Each wheel of a carrier bolts to a hub on a keyed axle. Datum: the axle collar's outer face, with distances in mm outward.

- Axle: 30 diameter, collar 44 diameter, with a 3 radius fillet at the datum. Its seat is 68 long, then an M20 nut with a 37 washer clamps the hub against the collar.
- Key 8 x 7 x 56, standing 3 out of the axle.
- Wheel: its disc rests at 57, centred by a 60 bore, on four M12 studs on a 100 circle. The studs have knurls for 12.5 holes and 20 heads and are pressed in from behind.
- Inside the rim there is room for 160 diameter.
- Peak torque 392 N m; wheel load 1,000 N with 700 N sideways at 250 radius.
- Wet and muddy. Wheels must run true. 400 a year.

Everything here is round about one axis, so the hub is turned from C45 bar. The wheel face, the 59.8 mm pilot and the bore are cut in one chucking, which makes the wheel run true.

The hub is 70 mm long, 2 mm more than the axle's seat, so the nut's washer always bears on it. That length also holds the whole key. At peak torque the key's side carries 392 / 0.015 = 26 kN on 48 x 3 mm, or 181 MPa, which C45 stands.

The nut needs a thick washer. An M20 nut bears on only 28 mm, inside the 30 mm bore, so its clamp bends the washer over a lever of at least 1 mm. At a full preload of 120 kN the standard 3 mm washer would see 120,000 x 1 / (2 x 3.14 x 12 mm³) = 1,600 MPa, so it dishes and the hub can work loose. Two things are therefore asked of the designer of the axle and its washer. The first is a washer 44 mm across and 8 mm thick with a 21 mm hole, of quenched and tempered 42CrMo4. It sees about 160 MPa at that lever; being stiff, it also bears further out, and up to a lever of 4 mm it stays below its yield of 650 MPa. The second is 5 mm more thread on the axle: 30 mm beyond the hub is too short, since this washer and a lock nut take up to 8 + 22.8 = 30.8 mm, and the nut's locking ring would not grip in full. At 35 mm it does. The hub's outer end is flat out to 57.8 mm, so it takes the washer, and the wheel's 60 mm bore passes over it. Without both, no wheel may be driven on this hub. The model below draws only the hub.

The flange is 130 mm across and 12 mm thick, wide enough to back the 20 mm stud heads on their 100 mm circle. Its back runs into the 54 mm boss through a 4 mm cone, not a sharp corner. The bore's inner mouth has a 3.5 mm chamfer that clears the axle's fillet. The keyway is broached, and zinc plating keeps off rust.

The model, in build123d:

```python
"""Wheel hub."""

import math
from build123d import *

def sin(degrees):
    return math.sin(math.radians(degrees))


def cos(degrees):
    return math.cos(math.radians(degrees))


TRACK = 1060
DISC_OFFSET = 10
STUD_PCD = 100
STUD_SEAT_D = 12.5
BODY_W = 810
SIDE_X = BODY_W / 2
BORE = 30
LEAD_IN = 1
UNIT_H = 40
KEY_W = 8
KEY_ROOM = 3.3
SHOULDER_CHAMFER = 3.5
SHOULDER_RING_L = 6
UNIT_END = SIDE_X + UNIT_H
COLLAR_X = UNIT_END + SHOULDER_RING_L
COLLAR_L = 12
HUB_X, HUB_L, HUB_D = COLLAR_X + COLLAR_L, 70, 54
HUB_FLANGE_D, HUB_FLANGE_T, PILOT_D, PILOT_PLAY = 130, 12, 60, 0.2
HUB_FACE = TRACK / 2 - DISC_OFFSET - HUB_X
MOTOR_PCD = 145


def turned(*corners):
    """Half section (radius, z) of a round piece."""
    with BuildSketch(Plane.XZ) as section:
        Polygon(*corners, align=None)
    return section.sketch


def keyed_bore(diameter, z, width=KEY_W, room=KEY_ROOM):
    """Section of a bore with its keyway toward +x."""
    with BuildSketch(Plane.XY.offset(z)) as section:
        Circle(diameter / 2)
        Rectangle(diameter / 2 + room, width, align=(Align.MIN, Align.CENTER))
    return section.sketch


def circle_of(diameter, count, first=0):
    return [(diameter / 2 * cos(first + k * 360 / count), diameter / 2 * sin(first + k * 360 / count)) for k in range(count)]


STUDS, MOTOR_HOLES = (circle_of(diameter, 4, 45) for diameter in (STUD_PCD, MOTOR_PCD))

back, pilot, c = HUB_FACE - HUB_FLANGE_T, (PILOT_D - PILOT_PLAY) / 2, LEAD_IN
with BuildPart() as hub:
    revolve(turned((BORE / 2 + SHOULDER_CHAMFER, 0), (HUB_D / 2 - c, 0), (HUB_D / 2, c), (HUB_D / 2, back - 4 * c), (HUB_D / 2 + 4 * c, back), (HUB_FLANGE_D / 2 - c, back),
                   (HUB_FLANGE_D / 2, back + c), (HUB_FLANGE_D / 2, HUB_FACE - c), (HUB_FLANGE_D / 2 - c, HUB_FACE), (pilot, HUB_FACE), (pilot, HUB_L - c),
                   (pilot - c, HUB_L), (BORE / 2, HUB_L), (BORE / 2, SHOULDER_CHAMFER)))
    extrude(keyed_bore(BORE, 0), HUB_L, mode=Mode.SUBTRACT)
    with Locations(*STUDS):
        Hole(STUD_SEAT_D / 2)

result = hub.part
```
